Wanted: the second compound gear of a small servo, running free on a 1.4 mm stainless shaft that itself turns slowly. Heights are from the pad it rests on, whose radius is 1.8 mm.

It is driven at 4.5:1 by a nylon pinion 5.6 mm away: 10 teeth, module 0.2, 25°, shift +0.55, tip radius 1.28, toothed from −0.15 to 1.95. That pinion's own wheel lies just under yours, with its top at −0.15. Allow 0.05 mm of play beyond tight mesh.

It drives a glass-filled wheel at 3:1, also 5.6 mm away: 24 teeth, module 0.35, 25°, shift −0.68, tip radius 4.38, from 2.0 to 3.9. The output gear starts at 4.1.

Stall torque is 27 mN m, speed 930 rpm, in grease and changing humidity. The moulder's least acetal wall is 0.4 mm. 200,000 a year.

Humidity and load both point to acetal. It grows about 0.2% where nylon grows 0.7%, so a play of 0.05 mm is enough against the nylon pinion. It is also stronger than damp nylon. The rim under the small teeth is 0.44 mm, which the moulder can fill.

The wheel has 45 teeth and a face of 1.75 mm, all of it in mesh, and stops 0.2 mm below the next wheel. Above it stand eight teeth of module 0.35. At stall they push with 27 / 1.4 = 19 N, which is why they are coarser than the wheel's; a shift of +0.6 thickens them further.

The gear is 4.0 mm high, with 0.05 mm of end play at each face, and its bore is 1.43 mm. Three gates are sunk 0.3 mm into the underside on a 5.2 mm circle, outside the pad. Both sets of teeth and the bore form in one mould half, so they stay concentric.

The model, in CadQuery:

```python
"""Second gear. Its origin lies in its underside, 0.05 above the pad."""

import math
import cadquery as cq

lead_in, lead_in_flare = 0.3, 0.15  # depth of a bore's lead-in, and how much wider it is a side
centres = 5.6
motor_centres = 5.5


class Stage:
    def __init__(self, module, pressure_angle, pinion, wheel, shift, pinion_addendum, wheel_addendum, centres, play, clearance, heading, phase):
        self.module, self.pressure_angle = module, pressure_angle
        self.pinion, self.wheel, self.shift = pinion, wheel, shift
        self.pinion_addendum, self.wheel_addendum = pinion_addendum, wheel_addendum
        self.centres, self.play, self.clearance = centres, play, clearance
        self.heading, self.phase = heading, phase


stages = [
    Stage(0.2, 20, 9, 45, 0.45, 0.95, 1.3, motor_centres, 0.08, 0.085, 0, 0),
    Stage(0.2, 25, 10, 45, 0.55, 0.85, 1.3, centres, 0.05, 0.07, 0, 0),
    Stage(0.35, 25, 8, 24, 0.6, 0.8, 1.2, centres, 0.03, 0.06, 180, 0),
    Stage(0.35, 25, 8, 24, 0.2, 0.95, 0.95, centres, 0.02, 0.07, 0, 0.5),
]
second_z, second_face = 15.75, 1.75
output_z = 19.8
end_play = 0.05
second_top = output_z - end_play
bore_play = 0.03
gate_count, gate_circle, dimple_diameter = 3, 5.2, 1.4  # each wheel is fed by a ring of sunk pin gates
dimple_depth = 0.3
pot_shaft = 1.4
second_bore = pot_shaft + bore_play


def polar(radius, radians):
    return radius * math.cos(radians), radius * math.sin(radians)


def involute(angle):
    return math.tan(angle) - angle


def wheel_shift(stage):
    """The wheel's profile shift that brings a stage to its centres."""
    alpha, teeth = math.radians(stage.pressure_angle), stage.pinion + stage.wheel
    working = math.acos(stage.module * teeth / 2 * math.cos(alpha) / (stage.centres - stage.play))
    return (involute(working) - involute(alpha)) * teeth / (2 * math.tan(alpha)) - stage.shift


def tip_radii(stage):
    return (stage.module * (stage.pinion / 2 + stage.shift + stage.pinion_addendum),
            stage.module * (stage.wheel / 2 + wheel_shift(stage) + stage.wheel_addendum))


def gear_outline(stage, teeth, shift, tip, mate_tip, phase):
    """Involute teeth whose flanks run tangentially into a full-round root; phase is in pitches, from a tooth on +x."""
    alpha, pitch = math.radians(stage.pressure_angle), 2 * math.pi / teeth
    base = stage.module * teeth / 2 * math.cos(alpha)
    root = stage.centres - mate_tip - stage.clearance

    def half(radius):
        return (math.pi / 2 + 2 * shift * math.tan(alpha)) / teeth + involute(alpha) - involute(math.acos(min(base / radius, 1)))

    # The root's round touches the root circle, and both flanks at their foot
    centre = root
    for _ in range(50):
        rounding = base * (pitch / 2 - half(centre))
        centre = (centre + root + rounding) / 2
    foot = math.hypot(base, math.sqrt(max(centre**2 - base**2, 0)) - rounding)

    flank = [foot + (tip - foot) * (k / 5) ** 1.5 for k in range(6)]
    outline = cq.Workplane("XY")
    for tooth in range(teeth):
        mid = (tooth + phase) * pitch
        outline = (
            outline.spline([polar(r, mid - half(r)) for r in flank])
            .threePointArc(polar(tip, mid), polar(tip, mid + half(tip)))
            .spline([polar(r, mid + half(r)) for r in reversed(flank)])
            .threePointArc(polar(root, mid + pitch / 2), polar(foot, mid + pitch - half(foot)))
        )
    return outline.close()


def pinion_outline(number):
    stage = stages[number]
    return gear_outline(stage, stage.pinion, stage.shift, *tip_radii(stage), stage.pinion * stage.heading / 360 + stage.phase)


def wheel_outline(number):
    stage = stages[number]
    return gear_outline(stage, stage.wheel, wheel_shift(stage), *reversed(tip_radii(stage)), stage.wheel * (stage.heading + 180) / 360 + 0.5 - stage.phase)


def gate_dimples(depth):
    """Hollows in a wheel's underside that keep the stubs of its gates out of the way."""
    dimple = cq.Solid.makeCone(dimple_diameter / 2, dimple_diameter / 2 - depth, depth)
    return (
        cq.Workplane("XY")
        .polarArray(gate_circle / 2, 0, 360, gate_count)
        .eachpoint(lambda loc: dimple.moved(loc))
    )


# 45-tooth wheel and 8-tooth pinion, free on the potentiometer's shaft
wheel = wheel_outline(1).extrude(second_face)
pinion = pinion_outline(2).extrude(second_top - second_z - second_face).translate((0, 0, second_face))
flare = cq.Solid.makeCone(second_bore / 2 + lead_in_flare, second_bore / 2, lead_in)

result = (
    wheel.union(pinion)
    .cut(gate_dimples(dimple_depth))
    .faces(">Z").workplane().hole(second_bore)
    .cut(cq.Workplane(obj=flare))
)
```
